Inside the base of an ankle trainer, a mains power supply with open screw terminals needs a barrier, earthed through the metal floor, that keeps the plastic cover off it when someone steps on the box; a lasting dent is allowed. From the floor point under the lift pivot (x forward, y sideways, z up, in mm), the supply fills x −71 to −19, y 30.5 to 139.5 and reaches from the pan's upper face at z 6 to z 39, the cover's underside lies at z 67.5, and a cross tube's rear edge at x 25. Mains leads come in from the front at about y 116 to 136 and must reach the terminals freely, and the yearly need is 200.

A bridge does the job: a top with two legs, standing on the same floor as the supply. I laser and fold it from 1.2 mm aluminium sheet, which conducts to the earthed pan.

The top lies at z 67, half a millimetre under the cover, so it takes over almost at once. That leaves 27 mm between its underside and the supply, room for a dent. The rear leg runs the full 120 mm of the top. The front leg stops at y 110, so the mains leads pass beside it.

Both legs end in 11 mm feet turned outward, where a screw from below can reach them without meeting the supply. Each foot has two 4.2 mm holes for clinch nuts, since the sheet is too thin to tap. The front foot ends at x 10, clear of the cross tube.

CAD program (build123d, mm):

```python
"""Mains guard. An earthed bridge over the supply and its terminals, on which the cover bears when someone steps on it."""

import math
from build123d import *

TUBE_D, TUBE_Z = 22, 17
PAN_T = 1.2
PAN_Z = TUBE_Z - TUBE_D / 2 - PAN_T
CLINCH_HOLE = 4.2  # for M3 clinch nuts and standoffs
GUARD_X, GUARD_Y, GUARD_FRONT_END, GUARD_TOP, GUARD_FOOT = (-82, -2), (30, 150), 110, 67, 11


def walk(start, heading, steps, t):
    """Places on the middle line of a strip, before and after each step (straight, turn, inside radius)."""
    here, places = Pos(*start) * Rot(0, 0, heading), []
    for straight, turn, radius in steps:
        bend = here * Pos(straight, 0)
        centre = math.copysign(radius + t / 2, turn)
        middle, after = (bend * Pos(0, centre) * Rot(0, 0, part) * Pos(0, -centre) for part in (turn / 2, turn))
        places.append((here, bend, middle, after))
        here = after
    return places


def strip(start, heading, steps, t):
    """The edge view of a bent strip."""
    places, edges = walk(start, heading, steps, t), []
    at = lambda place, side: (place * Pos(0, side * t / 2)).position
    for side in (1, -1):
        for (here, bend, middle, after), (straight, turn, _) in zip(places, steps):
            if straight:
                edges.append(Edge.make_line(at(here, side), at(bend, side)))
            if turn:
                edges.append(Edge.make_three_point_arc(at(bend, side), at(middle, side), at(after, side)))
    edges += [Edge.make_line(at(end, 1), at(end, -1)) for end in (places[0][0], places[-1][3])]
    face = Face(Wire.combine(edges)[0])
    return face if face.normal_at().Z > 0 else -face


LOW = (Align.CENTER, Align.CENTER, Align.MIN)
HIGH = (Align.CENTER, Align.CENTER, Align.MAX)
FLOOR_TOP = PAN_Z + PAN_T
GUARD_LEGS = [(-1, GUARD_X[0], GUARD_Y), (1, GUARD_X[1], (GUARD_Y[0], GUARD_FRONT_END))]
GUARD_STEPS = [(0, -90, PAN_T), (GUARD_TOP - FLOOR_TOP - 4 * PAN_T, 90, PAN_T), (GUARD_FOOT, 0, 0)]
GUARD_SCREWS = [(x + side * (PAN_T + GUARD_FOOT / 2), y) for side, x, ends in GUARD_LEGS for y in (ends[0] + 40, ends[1] - 10)]

with BuildPart() as guard:
    with Locations((sum(GUARD_X) / 2, sum(GUARD_Y) / 2, GUARD_TOP)):
        Box(GUARD_X[1] - GUARD_X[0] - 4 * PAN_T, GUARD_Y[1] - GUARD_Y[0], PAN_T, align=HIGH)
    for side, x, ends in GUARD_LEGS:
        leg = strip((x - 2 * side * PAN_T, GUARD_TOP - PAN_T / 2), 90 - 90 * side, [(straight, side * turn, r) for straight, turn, r in GUARD_STEPS], PAN_T)
        extrude(Plane.XZ.offset(-ends[0]) * leg, amount=ends[1] - ends[0], dir=(0, 1, 0))
    with Locations(*[(*spot, FLOOR_TOP) for spot in GUARD_SCREWS]):
        Cylinder(CLINCH_HOLE / 2, PAN_T, align=LOW, mode=Mode.SUBTRACT)

result = guard.part
```
